- The user's thumb turns this roller to drive a caliper's head along its beam.
- Datum: the roller's axis, which stands square to the beam's flat faces, and its mid-plane.
- Beam: hardened steel, 4 mm thick, centred on the mid-plane. Its edge faces the axis at 5.5 mm and has 0.4 mm chamfers, so the full thickness starts at 5.9 mm.
- Carried in a plastic fork 3 mm thick, on the same mid-plane. Slot 3.2 mm wide, entered by a snap through a 2.4 mm throat. On the thumb's side the fork reaches 3.8 mm from the axis.
- The head needs up to 8 N to move. The thumb should press with no more than about 10 N, and the roller should slip when the jaws meet the work.
- Coolant and oily hands. 8,000 a year.

Thumb and beam each supply about half of the 8 N, so the beam has to grip with 4 N. A plain rim, at a friction of 0.15, would need 27 N of thumb pressure. I make the roller a spool whose two flanges wedge on the beam's corners. Their cones lean 14° from square, which multiplies the pressure by four, and 6.5 N is enough at the beam. Beyond that grip it slips.

The cones meet the corners at a radius of 5.9 mm, where the beam has its full thickness. The rim is 12.5 mm across, so it stands about 2.4 mm past the fork for the thumb. Overall width is 7.8 mm, with 0.3 mm chamfers.

The waist is 3 mm across: 0.2 mm loose in the slot and 0.6 mm over the throat, so it snaps in, though its hold needs a trial. At 3.3 mm long it gives the fork 0.15 mm each side.

It is turned from 303 stainless bar, which cuts freely and doesn't rust. The thumb has to drag the rims with its own 4 N, which at 10 N of pressure takes a friction of 0.4. Oily skin on smooth steel gives about 0.2, so with plain rims the head would get only about 4 of its 8 N. Both rims therefore have a straight knurl of 0.5 mm pitch, 78 teeth round, finished at 12.5 mm across. Its grooves are 0.2 mm deep with flanks at 45°. Oily skin that bears on a flank holds about 1.5 times its pressure there, so it is enough if a sixth of the pressure falls on the flanks: they give 0.25 and the rest 0.17, together 0.42. The grooves end at a radius of 6.05 mm, clear of the 5.9 mm where the cones grip the beam. The knurl is rolled before the cones are cut, so that no burr rubs the beam. An oily thumb's grip on the knurl still needs a trial.

CAD program (CadQuery, mm):

```python
"""Thumb roller."""

import cadquery as cq

BEAM_W = 16
BEAM_T = 4
EDGE = BEAM_W / 2
BREAK = 0.4
ROLLER_Y = -13.5
ROLLER_D = 12.5
ROLLER_T = 7.8
ROLLER_EDGE = 0.3
KNURL_TEETH, KNURL_DEPTH = 78, 0.2  # straight knurl of 0.5 pitch, rolled before the cones are cut
ROLLING_R = -ROLLER_Y - EDGE + BREAK
WAIST_D, WAIST_L, CONE_SLOPE = 3, 3.3, 0.25


def turned(profile):
    return (
        cq.Workplane("XZ")
        .polyline([(0, profile[0][1]), *profile, (0, profile[-1][1])])
        .close()
        .revolve(360, (0, 0), (0, 1))
    )


def roller_profile():
    """(radius, height) of the upper half; the cone meets the beam's corner at the rolling radius."""
    rim, top = ROLLER_D / 2, ROLLER_T / 2
    return [(WAIST_D / 2, WAIST_L / 2), (ROLLING_R - (BEAM_T - WAIST_L) / 2 / CONE_SLOPE, WAIST_L / 2),
            (rim, BEAM_T / 2 + (rim - ROLLING_R) * CONE_SLOPE), (rim, top - ROLLER_EDGE), (rim - ROLLER_EDGE, top)]


def knurl_grooves():
    """90° grooves along both rims; they end outside the rolling radius."""
    return (
        cq.Workplane("XY", origin=(0, 0, -ROLLER_T / 2))
        .polarArray(ROLLER_D / 2, 180 / KNURL_TEETH, 360, KNURL_TEETH)
        .polygon(4, 2 * KNURL_DEPTH)
        .extrude(ROLLER_T)
    )


half = roller_profile()

result = turned([(r, -z) for r, z in reversed(half)] + half).cut(knurl_grooves())
```
